Lower half of a drone's removable battery case; 50,000 a year, flame class V-0. Datum: bay floor, centreline, connector centre; y rearward.

- Bay: 39.3 mm wide at its narrowest, y -57.2 to 41.2, with a ledge round its mouth at height 15. The battery stands on the floor and must drop in easily by hand.
- Case top: 1.2 mm wall, 44.8 mm wide, y -62.8 to 42.4, rim at height 17.2. The joint is permanent.
- Three stacked cells, 34 x 90 mm, 198 g, centred at y -6.5, underside at height 5.3, on 0.2 mm insulating paper. In a drop they push with 97 N, mostly endways.
- Socket: body 19 x 6.4 mm, reaching 4.5 mm below the bay floor, under a 21 x 8.4 mm flange.
- Two latches, 13 mm wide, at y 16.7, slide 1.2 mm inward under the cells against springs of up to 4 N. Each has a lug below its foot, 13 to 15 mm from the centreline.
- Two 2.1 mm wires, 7.6 mm either side of the centreline, and a 0.7 mm wire on it run under the cells from the front to the socket.

Everything under the cells decides this part. I mould it in V-0 PC-ABS with a 1.2 mm floor and walls. Cross ribs 3.9 mm high carry the cells, so latches and wires pass beneath; the front ribs are notched for the wires.

Two of the ribs guide the latches with 0.2 mm a side, and a web on the centreline backs both springs. A slot in the floor, 3.2 mm long for a 2 mm lug, gives each latch its 1.2 mm of travel.

Side ribs stand 0.1 mm from the cells. End stops stand 0.15 mm away and take the push of a drop; the front pair is tall enough to reach the top cell. The rear pair, like the front, runs down into the floor: begun 1 mm above it, where no cross rib lies beneath, it would be an undercut that holds the part on the mould's core.

The flange's edge slopes at 25°, which leads the pack into the bay. On the flange are a lip that locates the case top and a ridge 0.6 mm wide and 0.35 mm high, which melts when the halves are welded by ultrasound. The socket's opening has 0.1 mm of play and a bevel for adhesive.

The model, in CadQuery:

```python
"""Pack tub, placed as in the drone: the bay floor is at z = 38.5 and the connector's centre at y = 4."""

import math
import cadquery as cq

SIDES = (1, -1)
THIN = 1.2
DRAFT = 1.0
SPLIT_FRONT = 53.5
PACK_WIRES_X = (7.6, 11.6)
POWER_D = 2.1
PACK_PLAN = [(12, -58.8, 30), (22.4, -56.2, 1.5), (22.4, 46.4, 1.5)]
PACK_GAP = 0.2
PACK_SEAT = SPLIT_FRONT + PACK_GAP
PACK_RIM = PACK_SEAT + 2
PACK_LEAD = 25
WELD_RIDGE = (0.6, 0.35)  # width and height of the energy director on the tub's flange, before it is melted
TUB_PLAN, BAY_Z = [(19.4, -53, 2), (19.4, 45, 2)], 38.5
CELL, CELL_Y, CELL_Z = (34, 90, 9), -2.5, BAY_Z + THIN + 3.9  # the stack has 3.3 of room to swell under the circuit board in the case top
CELL_STOP_X = 15.2
CELL_STOP_TOP = 68
PLUG_Y = 4
LATCH_Y = 20.7
LATCH_W = 13
LATCH_TRAVEL = 1.2
LATCH_STOP = (13, 15)


def slope(degrees):
    return math.tan(math.radians(degrees))


def both(half):
    """A symmetric plan from its right-hand corners."""
    return [*half, *((-c[0], *c[1:]) for c in reversed(half))]


def rect(x0, x1, y0, y1, r=0):
    return [(x0, y0, r), (x1, y0, r), (x1, y1, r), (x0, y1, r)]


def outline(corners, inset=0.0):
    """A closed line through anticlockwise corners (x, y, radius), moved in by one inset, or by one for each side."""
    count = len(corners)
    insets = inset if isinstance(inset, list) else [inset] * count
    points = [cq.Vector(*c[:2]) for c in corners]
    ways = [(points[(k + 1) % count] - points[k]).normalized() for k in range(count)]
    turns = []
    for k, corner in enumerate(corners):
        a, b = ways[k - 1], ways[k]
        sine = a.cross(b).z
        tip = points[k] + (b * insets[k - 1] - a * insets[k]) * (1 / sine)
        if len(corner) < 3 or not corner[2]:
            turns.append((tip,))
            continue
        r = max(corner[2] - math.copysign(1, sine) * min(insets[k - 1], insets[k]), 0.3)
        half = math.acos(a.dot(b)) / 2
        turns.append((
            tip - a * (r * math.tan(half)),
            tip + (b - a).normalized() * (r * (1 / math.cos(half) - 1)),
            tip + b * (r * math.tan(half)),
        ))
    edges = []
    for here, there in zip(turns, turns[1:] + turns[:1]):
        if len(here) == 3:
            edges.append(cq.Edge.makeThreePointArc(*here))
        edges.append(cq.Edge.makeLine(here[-1], there[0]))
    return cq.Wire.assembleEdges(edges)


def loft(plan, levels):
    """A ruled solid through the plan's outlines at levels (z, inset)."""
    wires = [outline(plan, inset).moved(cq.Location(cq.Vector(0, 0, z))) for z, inset in levels]
    return cq.Workplane(obj=cq.Solid.makeLoft(wires, True))


def prism(plan, z0, z1, wall=0.0, draft=DRAFT, bevel=None, weights=None, datum=None):
    """A plan drawn from z0 to z1 with draft. bevel: height and inset at z1, weighted for each side. With wall: the room inside it, open at z0."""
    way, datum = math.copysign(1, z1 - z0), z0 if datum is None else datum

    def lean(z):
        return wall + (z - datum) * way * slope(draft)

    start, end = z0 - way * (wall > 0), z1 - way * wall
    levels = [(start, lean(start)), (end, lean(end))]
    if bevel:
        angles = [math.atan2(bevel[1] * w, bevel[0]) for w in weights or [1] * len(plan)]
        knee = z1 - way * (bevel[0] + wall * math.tan(max(angles) / 2))
        levels[1:] = [
            (knee, lean(knee)),
            (end, [lean(end) + (bevel[0] - wall) * math.tan(a) + wall / math.cos(a) - wall for a in angles]),
        ]
    return loft(plan, levels)


def mirrored(body):
    return body.mirror("YZ", union=True)


def latch_notches(foot, head):
    plan = rect(CELL[0] / 2 + 0.05, 26, LATCH_Y - LATCH_W / 2 - 0.2, LATCH_Y + LATCH_W / 2 + 0.2)
    return mirrored(prism(plan, foot, head, draft=0.6, datum=head))


def weld_ridge():
    """The energy director on the tub's flange, as moulded: it melts into the top's rim when the two are welded."""
    width, height = WELD_RIDGE
    outer, inner = (
        loft(both(PACK_PLAN), [(PACK_RIM + z, THIN / 2 - side * half) for z, half in ((0, width / 2), (height, 0.05))])
        for side in SIDES
    )
    return outer.cut(inner).cut(latch_notches(PACK_RIM + 4, BAY_Z + THIN))


def slab(x0, x1, y0, y1, z0, z1):
    return cq.Workplane("XY", origin=(x0, y0, z0)).box(x1 - x0, y1 - y0, z1 - z0, centered=False)


floor, flank = BAY_Z + THIN, CELL[0] / 2 + 0.1
tabs, heel = CELL_Y - CELL[1] / 2 - 0.15, CELL_Y + CELL[1] / 2 + 0.15
guides, ribs = [LATCH_Y + side * (LATCH_W / 2 + 0.85) for side in SIDES], (-42, -30, -18, -6)

tub = prism(both(TUB_PLAN), PACK_SEAT, BAY_Z, draft=0.6, bevel=(2, 0.9)).union(
    prism(both(PACK_PLAN), PACK_RIM, PACK_SEAT, draft=PACK_LEAD)
)

# the lip that locates the top
lip = prism(both(PACK_PLAN), PACK_RIM, PACK_RIM + THIN + 1.4, THIN + 0.1, datum=PACK_RIM - 0.4)
tub = tub.union(lip.cut(slab(-30, 30, -70, 70, PACK_SEAT - 1, PACK_RIM - 0.2)))

tub = (
    tub.cut(prism(both(PACK_PLAN), PACK_RIM + 3, PACK_SEAT + THIN - 2.3, 2.3, datum=PACK_RIM))
    .cut(prism(both(TUB_PLAN), PACK_SEAT + 4, BAY_Z, THIN, 0.6, (2, 0.9), datum=PACK_SEAT))
    .cut(latch_notches(PACK_RIM + 4, floor))
)

for y in (*ribs, *guides, 38):
    tub = tub.union(prism(rect(-18.5, 18.5, y - 0.65, y + 0.65), floor - 0.1, CELL_Z, draft=0.6))
for x, d in ((-PACK_WIRES_X[0], POWER_D), (0, 1), (PACK_WIRES_X[0], POWER_D)):
    plan = rect(x - d / 2 - 0.25, x + d / 2 + 0.25, ribs[0] - 1, ribs[-1] + 1)
    tub = tub.cut(prism(plan, CELL_Z + 1, floor + 1, datum=floor + 1))
tub = tub.union(slab(-THIN / 2, THIN / 2, guides[1], guides[0], floor - 0.3, CELL_Z))

# ribs that locate the cells clear of the latches, and stop them at both ends in a crash
for y in (ribs[1], *guides):
    plan = rect(flank, 18.8, y - 0.6, y + 0.6)
    tub = tub.union(mirrored(prism(plan, floor + 1, PACK_SEAT + 0.6, draft=0.55, bevel=(1.5, 0.6), weights=[0, 0, 0, 1])))
x, wall = CELL_STOP_X, TUB_PLAN[0][1] + 0.6
heel_stop = prism(
    rect(x - 0.75, x + 0.75, heel, TUB_PLAN[1][1] - 0.6),
    floor - 0.1, PACK_SEAT + 0.6, draft=0.55, bevel=(1.5, 0.6), weights=[1, 0, 0, 0],
)
tab_stop = prism(
    [
        (x - 0.75, wall),
        (x + 0.75, wall),
        (x + 0.75, tabs - 1.5),
        (flank - 0.3, tabs - 1.5),
        (flank - 0.3, tabs),
        (x - 2.2, tabs),
        (x - 2.2, tabs - 1.5),
        (x - 0.75, tabs - 1.5),
    ],
    floor - 0.1, CELL_STOP_TOP, draft=0.55,
)
brace = prism(rect(x - 0.65, x + 0.65, wall - 2.6, wall + 1), PACK_SEAT + 0.6, CELL_STOP_TOP - 1, draft=0.55)
tub = tub.union(mirrored(heel_stop)).union(mirrored(tab_stop)).union(mirrored(brace))

latch_stop = slab(
    LATCH_STOP[0] - LATCH_TRAVEL, LATCH_STOP[1],
    LATCH_Y - LATCH_W / 2 - 0.15, LATCH_Y + LATCH_W / 2 + 0.15,
    BAY_Z - 1, floor + 0.01,
)
tub = tub.cut(mirrored(latch_stop))
tub = tub.union(weld_ridge())

plug = slab(-9.6, 9.6, PLUG_Y - 3.3, PLUG_Y + 3.3, BAY_Z - 1, floor + 1).edges("|Z").fillet(0.5)
plug_lead = prism(rect(-10, 10, PLUG_Y - 3.7, PLUG_Y + 3.7, 0.9), floor + 0.1, floor - 0.5, draft=40, datum=floor)
tub = tub.cut(plug).cut(plug_lead)

result = tub
```
